A scuffed mower should look new after one piece is changed: the coloured cover on top of its shell. Please design that piece. Origin on the ground under the rear axle; y forward, z up.

The outer face continues the body's crown: z 236 at y -88, 240 at -10, 233 at 120, 224 at 200, 201 at 295, 165 at 385. The shell's deck lies 5 mm below it. The cover reaches from y -103 to about y 405, and its side edges fall from z 225 over the axle to z 109 at y 281.

A trim ring fills a middle opening from y -73 to 297, up to 257 mm wide. Its flange, just under 2 mm thick, lies on the deck and must be held down.

The deck has ten slots, 12.8 mm long, at (±138, 305), (±141, 240), (±140, 185), (±141, 135), (±137, -5). Each has a catching lip on its inner side, 18 mm below the crown's curve carried on outward; the shoulder already falls away there, so that is 17 to 17.5 mm below the outer face. Beside each slot a rib stands just under 2 mm off the deck, and the cover rests on it.

Sun, hail, branches. 20,000 a year.

Colour is this piece's job, so it is ASA, dyed through: a scratch does not show another colour, and the sun hardly bleaches it. Injection moulding forms skin and clips in one shot.

The wall is 3 mm. With the deck 5 mm under the outer face, that leaves 2 mm, which holds the trim ring's flange down. The opening is 0.4 mm larger all round than the ring.

Ten tabs, 12 mm wide and 2.2 thick, go down the slots and snap under the lips, so no screw shows. A groove 0.8 mm deep in each tab's inner face takes the lip, and the barb under it catches. To pass, a tab bends 0.7 mm over about 14 mm, a strain near 1.2 %, which ASA bears. The barb's tip is sloped, so that the cover is simply pressed on. Its top is square and does not yield to a pull: to change the cover, take the shell off the mower and press the tips, which reach 4 mm below the lips, outward and up from beneath, one after another from the rear. Keep the freed edge lifted meanwhile, or a barb springs back under its lip.

The tabs stand in two rows near the edges. Their grooves face inward, so a slide on each side of the mould can form all five.

CAD program (build123d, mm):

```python
"""Top cover."""

import functools
import math
from bisect import bisect
from build123d import *

ROOF = [(-112, 228, 3600, 104, 142, 22), (-88, 236, 3400, 112, 148, 23), (-60, 239, 3200, 120, 153, 24),
        (-10, 240, 3200, 128, 159, 25), (45, 239, 3200, 131, 163, 26), (120, 233, 3000, 132, 165, 28),
        (200, 224, 2500, 131, 167, 31), (260, 211, 1950, 128, 170, 34), (295, 201, 1600, 124, 171, 37),
        (345, 183, 1200, 116, 169, 36), (385, 165, 1000, 108, 165, 33), (421, 146, 920, 100, 160, 30)]
FLANK_LEAN = 5
COVER_WALL = 3
COVER_PLAN = [(0, 430), (100, 430), (200, 430), (200, 320), (200, 200), (190, 60), (164, -20),
              (148, -62), (128, -88), (95, -98), (50, -103), (0, -103)]
COVER_SWEEP = [(-130, 214), (-90, 225), (-60, 228), (-9, 225.8), (71, 215.6), (150, 200), (205, 183), (245, 167), (270, 145), (279, 120), (281, 109)]
COVER_CHIN = [(285, 106), (305, 108), (335, 117), (360, 129), (380, 142), (402, 154), (425, 158)]
TABS = [(138, 305), (141, 240), (140, 185), (141, 135), (137, -5)]
TAB_W, TAB_T, TAB_DROP, BARB, GROOVE = 12, 2.2, 18, 0.8, 3
BEZEL = [(0, 297, 0, 267), (40, 297, 28, 267), (85, 288, 56, 262), (119, 260, 77, 243), (127, 205, 84, 200), (129, 130, 87, 130),
         (128, 40, 85, 45), (123, -30, 82, -12), (95, -66, 66, -42), (45, -73, 36, -48), (0, -73, 0, -48)]


def tan(degrees):
    return math.tan(math.radians(degrees))


def curve(points):
    """A fair curve that the points steer, from the first to the last."""
    spans = len(points) - 3
    return Edge.make_bspline(points, [0, 0, 0, *range(spans + 1), spans, spans, spans], 3)


def ring(half):
    """A closed curve from its right half, which starts and ends on the centre line."""
    return Wire([curve(half), curve([Vector(-p.X, p.Y, p.Z) for p in reversed(half)])])


def heading(points, i):
    """The way that a half outline runs at its point i."""
    if i in (0, len(points) - 1):
        return Vector(1 if i == 0 else -1, 0, 0)
    return ((points[i] - points[i - 1]).normalized() + (points[i + 1] - points[i]).normalized()).normalized()


def level(half, z, inset=0.0):
    """A half outline (x, y), moved inward and laid at a height, or so that its curve lies on a surface z(x, y)."""
    flat = [Vector(p[0], p[1]) for p in half]
    moved = [p + heading(flat, i).cross(Vector(0, 0, inset)) for i, p in enumerate(flat)]
    points = [Vector(p.X, p.Y, z(p.X, p.Y) if callable(z) else z) for p in moved]
    if callable(z):
        passes = [points[0], *((a + p * 4 + b) / 6 for a, p, b in zip(points, points[1:], points[2:])), points[-1]]
        points = [p + Vector(0, 0, z(q.X, q.Y) - q.Z) for p, q in zip(points, passes)]
    return points


def within(rings, wall):
    """The rings of a skin that lies a wall further in. Its open ends run 1 past the first's."""
    out = []
    for k, row in enumerate(rings):
        moved = []
        for i, p in enumerate(row):
            ups = [b[i] - a[i] for a, b in zip(rings[max(k - 1, 0):k + 1], rings[max(k, 1):k + 2])]
            first, last = (heading(row, i).cross(up).normalized() for up in (ups[0], ups[-1]))
            q = p + (first + last) * (wall / (1 + first.dot(last)))
            if k in (0, len(rings) - 1):
                q += ups[0] * ((p.Z + (1 if k else -1) - q.Z) / ups[0].Z)
            moved.append(q)
        out.append(moved)
    return out


def bands(rings, blends):
    """Faces from ring to ring; each inner ring is a crease, blended over so many mm to both sides."""
    faces, last = [], rings[0]
    for before, row, after, blend in zip(rings, rings[1:], rings[2:], blends):
        backs = [min(blend, 0.45 * (a - p).length, 0.45 * (b - p).length) for a, p, b in zip(before, row, after)]
        start, end = ([p + (q - p).normalized() * s for p, q, s in zip(row, other, backs)] for other in (before, after))
        middle = [(a + b + p * 2) / 4 for a, p, b in zip(start, row, end)]
        faces += Shell.make_loft([ring(last), ring(start)], ruled=True).faces()
        if blend:
            faces += Shell.make_loft([ring(start), ring(middle), ring(end)]).faces()
        last = end
    return faces + Shell.make_loft([ring(last), ring(rings[-1])], ruled=True).faces()


def sewn(faces):
    solid = Solid(Shell(faces))
    return solid.fix() if solid.volume < 0 else solid


def skin(rings, blends=(), wall=0.0):
    """A solid through rings, from the bottom up; with wall, the room inside it."""
    rings = within(rings, wall) if wall else rings
    return sewn([Face(ring(rings[0])), *bands(rings, blends), Face(ring(rings[-1]))])


def drafted(half, z0, z1, lean=1.0, inset=0.0):
    """An outline raised from z0 to z1, its sides leaning in."""
    return skin([level(half, z0, inset), level(half, z1, inset + (z1 - z0) * tan(lean))])


def below(*runs, shift=0.0):
    """All that lies under a line seen from the side. Each run (y, z) of four points or more is a curve, else straight."""
    runs = [[Vector(-400, y, z + shift) for y, z in run] for run in runs]
    runs.append([Vector(-400, runs[-1][-1].Y, -100), Vector(-400, runs[0][0].Y, -100)])
    edges = []
    for run, following in zip(runs, runs[1:] + runs[:1]):
        edges += [curve(run)] if len(run) > 3 else [Edge.make_line(a, b) for a, b in zip(run, run[1:])]
        edges.append(Edge.make_line(run[-1], following[0]))
    return Solid.extrude(Face(Wire(edges)), (800, 0, 0))


def between(rows, at):
    """The row of a table at a value of its first column, on smooth curves through the rows."""
    k = min(max(bisect([r[0] for r in rows], at) - 1, 0), len(rows) - 2)
    step = rows[k + 1][0] - rows[k][0]
    t = (at - rows[k][0]) / step

    def slope(i, c):
        j = min(max(i, 1), len(rows) - 2)
        a, b, d = rows[j - 1:j + 2]
        left, right = (b[c] - a[c]) / (b[0] - a[0]), (d[c] - b[c]) / (d[0] - b[0])
        return left + (right - left) * (2 * rows[i][0] - a[0] - b[0]) / (d[0] - a[0])

    return [(1 + 2 * t) * (1 - t) ** 2 * rows[k][c] + t * t * (3 - 2 * t) * rows[k + 1][c]
            + step * t * (1 - t) * ((1 - t) * slope(k, c) - t * slope(k + 1, c)) for c in range(1, len(rows[0]))]


def roof_z(x, y, under=0.0):
    """Height of the crown, or of a surface that lies a thickness under it."""
    height = lambda at: between(ROOF, at)[0] - x * x / between(ROOF, at)[1]
    return height(y) - under * math.hypot(1, height(y + 0.5) - height(y - 0.5), 2 * x / between(ROOF, y)[1])


@functools.cache
def roof(under=0.0, eaves=False):
    """The body under the roof line: crown, shoulders and flanks, or eaves that run straight out from the shoulders."""
    sections, count = [], 24
    for i in range(count):
        y = ROOF[0][0] + (ROOF[-1][0] - ROOF[0][0]) * i / (count - 1)
        _, _, start, corner, drop = between(ROOF, y)
        start, corner = start - under / 4, corner - under
        top, edge = roof_z(0, y, under), roof_z(start, y, under)
        knee = edge - 2 * (top - edge) * (corner - start) / start
        drop -= under * 0.8
        points = [(start, edge), (corner, knee), (corner + drop * tan(FLANK_LEAN), knee - drop)]
        points += [(260, knee - drop), (260, 10)] if eaves else [(corner + (knee - 10) * tan(FLANK_LEAN), 10)]
        right, left = ([Vector(side * x, y, z) for x, z in points] for side in (1, -1))
        straight = right[2:] + left[:1:-1]
        sections.append(Wire([Edge.make_bezier(left[0], Vector(0, y, 2 * top - edge), right[0]), Edge.make_bezier(*right[:3]),
                              *(Edge.make_line(a, b) for a, b in zip(straight, straight[1:])), Edge.make_bezier(*left[2::-1])]))
    return Solid.make_loft(sections)


def lengthwise(profile, y0, y1):
    """A section (x, z) drawn along y."""
    return Solid.extrude(Face(Wire.make_polygon([(x, y0, z) for x, z in profile])), (0, y1 - y0, 0))


def mirrored(shapes):
    return [*shapes, *(s.mirror(Plane.YZ) for s in shapes)]


def cover_rim(shift=0.0):
    return below([(-400, COVER_SWEEP[0][1])], COVER_SWEEP, [(282, 107)], COVER_CHIN, [(700, COVER_CHIN[-1][1])], shift=shift)


def catch_z(x, y):
    return roof_z(x, y) - TAB_DROP


def cover_tab(x, y):
    """A tab whose barb, under a groove in its inner face, catches the shell's lip."""
    z, inner = catch_z(x, y) - 0.1, x - TAB_T / 2
    return lengthwise([(inner - 0.22, z + 26), (inner, z + GROOVE), (inner + BARB, z + GROOVE), (inner + BARB, z), (inner + 0.03, z), (inner + 0.04, z - 0.8),
                       (inner + 1.2, z - 4), (inner + TAB_T - 0.04, z - 4), (inner + TAB_T + 0.25, z + 26)], y - TAB_W / 2, y + TAB_W / 2)


with BuildPart() as cover:
    add(roof() - roof(COVER_WALL))
    add(drafted(COVER_PLAN, 60, 250, 0), mode=Mode.INTERSECT)
    add([cover_rim(), drafted(BEZEL, 170, 250, 0, -0.4)], mode=Mode.SUBTRACT)
    add((Compound(mirrored([cover_tab(*p) for p in TABS])) & roof(COVER_WALL / 2)).solids())

result = cover.part
```
